Inside a robot's telescoping forearm, a lead screw must be joined to the shaft of its gear motor. Both are 12 mm in diameter and in line, with 2 mm between their ends. Each has a 4 mm cross hole 9 mm from its end, for a 4 × 20 mm spring pin. The joint turns at 400 rpm with 1.4 N m, and it also passes the screw's thrust to the motor's bearing: 950 N, with 1,500 N peaks, in both directions. It turns inside a 32 mm square bore, and the motor's adapter begins 33 mm beyond the gap's middle. Thirty a year are required.

Thrust matters more than torque here, so a clamped or flexible joint is out; a rigid sleeve with a pin through each shaft passes both. It is turned from C45 steel, reamed to 12 mm and parted off at 40 mm.

The pin holes lie 10 mm either side of the middle, which matches the shafts' holes with their 2 mm gap. That leaves 10 mm from each hole to the sleeve's end, and 13 mm from the sleeve to the motor's adapter.

With 22 mm outside diameter the wall is 5 mm. A 20 mm pin reaches 4 mm into it on each side of the shaft, so at peak thrust it bears on the sleeve with 1,500 / (2 × 4 × 4) = 47 MPa. The 20 mm pins end 1 mm below the surface, so nothing sticks out as the sleeve spins, and 5 mm remain to the bore's walls.

The model, in FreeCAD:

```python
"""Coupling."""

import FreeCAD as App
import Part
from FreeCAD import Vector

Y = Vector(0, 1, 0)
SCREW_D = 12
COUPLING_PIN = 10


def cross_holes(shape, d, length, *points):
    """Holes along y through (x, z) points."""
    return shape.cut([Part.makeCylinder(d / 2, length, Vector(x, -length / 2, z), Y) for x, z in points])


bore = SCREW_D
d = 22
length = 4 * COUPLING_PIN
pins = [-COUPLING_PIN, COUPLING_PIN]

bottom = Vector(0, 0, -length / 2)
sleeve = Part.makeCylinder(d / 2, length, bottom).cut(Part.makeCylinder(bore / 2, length, bottom))
sleeve = sleeve.makeChamfer(0.3, [e for e in sleeve.Edges if isinstance(e.Curve, Part.Circle)])
sleeve = cross_holes(sleeve, 4, d + 2, *[(0, z) for z in pins])

result = sleeve
Part.show(result)
```
